We need a gland that squeezes the graphite packing round a valve stem, and that a fitter can retighten in service. 3,000 a year, hosed down, on lines up to 200 °C.

Measure heights from the top of the stuffing box. The box is bored 28 mm; the stem in it is 17.95 mm and turns. Four packing rings stand 4.5 mm below the top when loose, and 8.5 mm below once squeezed by a fifth. Allow 25 MPa on them, which is about 9 kN.

Two M8 studs stand 21 mm either side of the stem and end 30 mm above the box; their nuts are 13 mm across flats. The gland's ears must stay above the box's top, with travel left for later tightening. The foot of the actuator's yoke surrounds them and rises 3 mm above the box; its opening follows the gland's outline with 1 mm to spare, so the ears can sink into it. The gland must not rub on the stem.

A round nose with a two-eared flange is awkward to cut from bar, so the gland is investment cast in 304 and then turned where it fits.

The nose is 27.8 mm in the 28 mm box and the bore is 18.5 mm round the stem. It can shift only 0.1 mm sideways, while the stem has 0.27 mm of room, so the box guides the gland and the stem stays free while the gland sits square. Tilted, the top of its bore can touch the stem once one nut is about 0.4 mm, a third of a turn, ahead of the other, so the fitter must turn the two nuts in step, one flat at a time. A 0.5 mm chamfer leads it in.

The nose is 19 mm long. With the packing squeezed, 8.5 mm is in the box and the ears stand 10.5 mm above its top, which is the travel left for retightening.

Each stud pulls 4.5 kN, about 7 mm outside the nose. On a section 26 mm wide and 8.5 mm thick that makes about 100 MPa, half the yield of cast 304 when cold. At 200 °C the yield falls to about 140 MPa, and the ears still hold, with a margin of 1.4. The stud holes are 9 mm.

CAD program (build123d, mm):

```python
"""Gland. Heights are from the nose's lower end, which lies 8.5 mm below the top of the box once the packing is squeezed."""

from math import acos, cos, degrees, radians, sin
from build123d import *

CUT = Mode.SUBTRACT
CLEAR = {2: 2.4, 3: 3.4, 4: 4.5, 5: 5.5, 6: 6.6, 8: 9}
CENTRE = [(0, 0)]


def polar(r, angle, x=0):
    return (x + r * cos(radians(angle)), r * sin(radians(angle)))


PACK_D = 28
GLAND_D, GLAND_NOSE, GLAND_T, GLAND_R, GLAND_END_R, GLAND_BORE = PACK_D - 0.2, 19, 8.5, 18, 8.5, 18.5
STUD_Y = 21
STUDS = [(0, -STUD_Y), (0, STUD_Y)]


def level(z, x=0, y=0):
    return Plane((x, y, z), (1, 0, 0), (0, 0, 1))


def rounds(plane, places, d, length, mode=Mode.ADD):
    with BuildSketch(plane) as circles:
        with Locations(*places):
            Circle(d / 2)
    extrude(circles.sketch, length, mode=mode)


def holes(plane, places, d, depth):
    rounds(plane, places, d, -depth, CUT)


def gland_outline(grow=0):
    lean = degrees(acos((GLAND_R - GLAND_END_R) / STUD_Y))
    (x0, y0), (x1, y1) = polar(GLAND_R + grow, 90 - lean), polar(GLAND_END_R + grow, 90 - lean)
    with BuildSketch() as outline:
        with BuildLine():
            for s in (-1, 1):
                CenterArc((0, 0), GLAND_R + grow, s * 90 + lean, 180 - 2 * lean)
                CenterArc((0, s * STUD_Y), GLAND_END_R + grow, s * 90 - lean, 2 * lean)
                for t in (-1, 1):
                    Line((t * x0, s * y0), (t * x1, s * (STUD_Y + y1)))
        make_face()
    return outline.sketch


def gland_casting(stock=0):
    with BuildPart() as gland:
        rounds(level(-stock), CENTRE, GLAND_D + 2 * stock, GLAND_NOSE + stock)
        extrude(level(GLAND_NOSE) * gland_outline(), GLAND_T, dir=(0, 0, 1))
        holes(level(GLAND_NOSE + GLAND_T), STUDS, CLEAR[8], GLAND_T)
        holes(level(GLAND_NOSE + GLAND_T), CENTRE, GLAND_BORE - 2 * stock, GLAND_NOSE + GLAND_T + stock)
    return gland.part


with BuildPart() as gland:
    add(gland_casting())
    chamfer(gland.faces().sort_by(Axis.Z)[0].outer_wire().edges(), 0.5)

result = gland.part
```
